A laser scanner rides on a swivelling tray beyond the end of a cart. Needed: the fixed arm between the cart's plate and that tray, 200 a year.

All positions count from the midpoint between two M5 threads in the plate's upright end face:
- The threads lie 21 mm to either side. The face reaches 10 mm above them and 12 mm below.
- The tray pivots on an upright M8 screw 39 mm out from the face. Its underside lies 57 mm below the datum.
- Round the pivot the tray ends in a half circle of 25 mm radius; elsewhere it is 62 mm wide. In use it points sideways along the cart's end.
- Tightening the M8 screw must clamp the tray at any angle in use.
- Someone may lean on the tray's far end: 100 N down, 150 mm to the side of the pivot.

The lean twists the arm more than it bends it: 100 N × 150 mm is 15 N m of twist, against 3.5 N m of bending at the fold. One folded strip of 304, 62 mm wide and 4 mm thick, takes both. The twist gives 3 × 15,000 / (62 × 16) = 45 MPa of shear and the bending 21 MPa, together about 80 MPa at the fold; at the pivot hole the shear is at most 83 MPa. Laser cutting and one fold suit the number, and tumbling is finish enough.

The upright leg is 74 mm high, with 5.5 mm holes for the two M5 screws. The shelf is 54 mm long, its top face 57 mm below those screws, with a 9 mm hole for the pivot 39 mm out. The tray's half width of 31 mm then clears the leg by 4 mm.

The wide, flat shelf gives the M8 screw a face to clamp the tray against. Its two outer corners are cut off, from 62 mm down to 26 mm at the tip; square, one of them would stick out past the tray's round end.

CAD program (CadQuery, mm):

```python
"""Lidar bracket. x = 0 is the plate's end face, z = 0 the underside of the shelf, 61 mm below the M5 threads."""

import cadquery as cq

DECK_Z = 255
EDGE_SCREW_Z = 242
ARM_W = 62
ARM_T = 4
ARM_Z = 181
ARM_L = 54
ARM_PIVOT = 39
ARM_HOLES = (-21, 21)
ARM_BEND, ARM_TAPER = 4, (32, 18)
CLEAR = {3: 3.4, 4: 4.5, 5: 5.5, 6: 6.6, 8: 9}

part = (
    cq.Workplane("XZ")
    .polyline([(0, 0), (ARM_L, 0), (ARM_L, ARM_T), (ARM_T, ARM_T), (ARM_T, DECK_Z - ARM_Z), (0, DECK_Z - ARM_Z)])
    .close()
    .extrude(ARM_W / 2, both=True)
    .edges(cq.selectors.NearestToPointSelector((ARM_T, 0, ARM_T)))
    .fillet(ARM_BEND)
    .edges(cq.selectors.NearestToPointSelector((0, 0, 0)))
    .fillet(ARM_BEND + ARM_T)
)

for i in (-1, 1):
    corner = (
        cq.Workplane("XY")
        .polyline([(ARM_L, i * ARM_W / 2), (ARM_L - ARM_TAPER[0], i * ARM_W / 2), (ARM_L, i * (ARM_W / 2 - ARM_TAPER[1]))])
        .close()
        .extrude(ARM_T)
    )
    part = part.cut(corner)

edge_holes = (
    cq.Workplane("YZ")
    .pushPoints([(y, EDGE_SCREW_Z - ARM_Z) for y in ARM_HOLES])
    .circle(CLEAR[5] / 2)
    .extrude(ARM_T)
)
pivot_hole = cq.Workplane("XY").center(ARM_PIVOT, 0).circle(CLEAR[8] / 2).extrude(ARM_T)

result = part.cut(edge_holes).cut(pivot_hole)
```
